Inside a bench heater an insulated chamber at 105 °C stands between two circuit boards. Keep its radiant heat off them.

Datum: chamber centre, z from the top of the steel floor; mm. The chamber with its insulation measures 116 in x and 97 in y, and reaches z 62. It stands on four ceramic spacers, 10 across, at (±40, ±31). M4 screws come up through the floor and the spacers into the chamber, and may clamp this part too.

The power board's edge lies at y 59.5, the control board's at y −96. A mounting ear with mains leads sticks out at +x and sensor leads at −x; both must stay reachable. A rib of the case comes down to z 62 above the chamber's edges.

There is no load beyond the screws' clamping and the chamber's weight, about 12 N with its block. We build 3,000 a year.

Only the two sides facing boards need a screen, so a U is enough: a floor and two uprights, open at both x ends for the ear and the leads.

Bright galvanised steel reflects heat and needs no finish. At 1 mm it is stiff enough to stand alone, and it costs only 1 mm of height under the spacers. It is laser cut and bent twice, with inside radii of 1 mm.

The uprights stand 101 apart inside. This leaves about 2 mm of air to the insulation and 8 mm between the outer face and the power board. They are 118 wide, to cover the chamber's 116, and 58 high, 4 below the case's rib. Their top corners are rounded to 3 mm for the hands that wire the unit.

Four 4.5 mm holes at (±40, ±31) let the chamber's own screws clamp it between floor and spacers, so it brings no fasteners of its own.

The part in CadQuery (millimetres):

```python
"""Bracket. Shields both boards from the chamber."""

import cadquery as cq

M4_CLEAR = 4.5


def corners(x, y):
    return [(i * x, j * y) for j in (-1, 1) for i in (-1, 1)]


SHIELD_T = 1
STANDOFFS = corners(40, 31)
SHIELD_W, SHIELD_L, SHIELD_H, SHEET_R = 118, 101, 58, 3

inside = (
    cq.Workplane("XY", origin=(0, 0, SHIELD_T))
    .box(SHIELD_W, SHIELD_L, SHIELD_H - SHIELD_T, centered=(True, True, False))
    .edges("|X and <Z")
    .fillet(SHIELD_T)
)

bracket = (
    cq.Workplane("XY")
    .box(SHIELD_W, SHIELD_L + 2 * SHIELD_T, SHIELD_H, centered=(True, True, False))
    .edges("|X and <Z")
    .fillet(2 * SHIELD_T)
    .cut(inside)
    .edges("|Y and >Z")
    .fillet(SHEET_R)
    .faces("<Z")
    .workplane(origin=(0, 0, 0))
    .pushPoints(STANDOFFS)
    .hole(M4_CLEAR)
)

result = bracket
```
